- Shows where the handle of a wall-mounted rotary switch stands. It must still do so when the handle is taken off for use as a wrench.
- Datums: the switch's axis and the end face of its hub, 29.7 mm in diameter and 2.5 mm off the wall.
- The hub turns in a 30 mm hole in the wall. It must not drop into the box when the handle is off.
- Two M5 screws, 21 mm apart with 8.5 mm heads, run through the hub to a lever inside. They carry the torque.
- The handle's flat foot, 37 mm wide, lies on top, held by an M6 screw on the axis. Beyond the foot there are 24 mm of height.
- The tip is read against a label with a straight lower edge 41 mm above the axis. It points 16 degrees left of vertical at OFF and 36 right at ON.
- Indoors, dry, handled daily.
- 1,000 a year.

ON sets the length, because there the tip leans furthest from the vertical. To reach the label's edge it needs 41 / cos 36 = 50.7 mm. The outline runs to 52, and rounding the point by 1.5 mm brings it back to 50.6, level with the edge. At OFF the tip lies 7.6 mm over the label.

No torque passes through the plate, so 2 mm mild steel is enough. It is laser-cut flat, tumbled and zinc plated.

- The body is 38 mm wide and reaches 20 mm back from the axis. It covers the 30 mm hole by at least 4 mm all round, so the hub cannot fall inward.
- The M5 heads bear on this plate and not on the handle. With the M6 screw and the handle gone, pointer and hub stay clamped together.
- Four 5.5 mm holes sit on the 21 mm circle and one of 6.6 mm on the axis.
- All corners have 1.5 mm radius, since hands pass here.

The part in FreeCAD (millimetres):

```python
"""Pointer."""

import FreeCAD as App
import Part
from FreeCAD import Vector
from math import cos, radians, sin


def polar(r, angle):
    return r * cos(radians(angle)), r * sin(radians(angle))


PLATE = 2
M5_HOLE = 5.5
M6_HOLE = 6.6
POINTER_TIP, POINTER_SHOULDER, POINTER_W = 52, 20, 38
HUB_L = 8
SPIGOT_L = 4.5
HUB_SCREWS = 10.5


def holes(piece, d, points, reach=4):
    """Pierces the piece, within reach of the XY plane."""
    return piece.cut([Part.makeCylinder(d / 2, 2 * reach, Vector(px, py, -reach)) for px, py in points])


def hub_holes(piece, d, step=90, start=0):
    return holes(piece, d, [polar(HUB_SCREWS, start + a) for a in range(0, 360, step)], HUB_L + SPIGOT_L)


x, y = POINTER_SHOULDER, POINTER_W / 2
outline = Part.makePolygon([
    Vector(-x, -y, 0),
    Vector(x, -y, 0),
    Vector(POINTER_TIP, 0, 0),
    Vector(x, y, 0),
    Vector(-x, y, 0),
    Vector(-x, -y, 0),
])
part = Part.Face(outline).extrude(Vector(0, 0, PLATE))
part = part.makeFillet(1.5, [e for e in part.Edges if e.BoundBox.ZLength > PLATE / 2])
part = holes(part, M6_HOLE, [(0, 0)])
part = hub_holes(part, M5_HOLE)

result = part
Part.show(result)
```
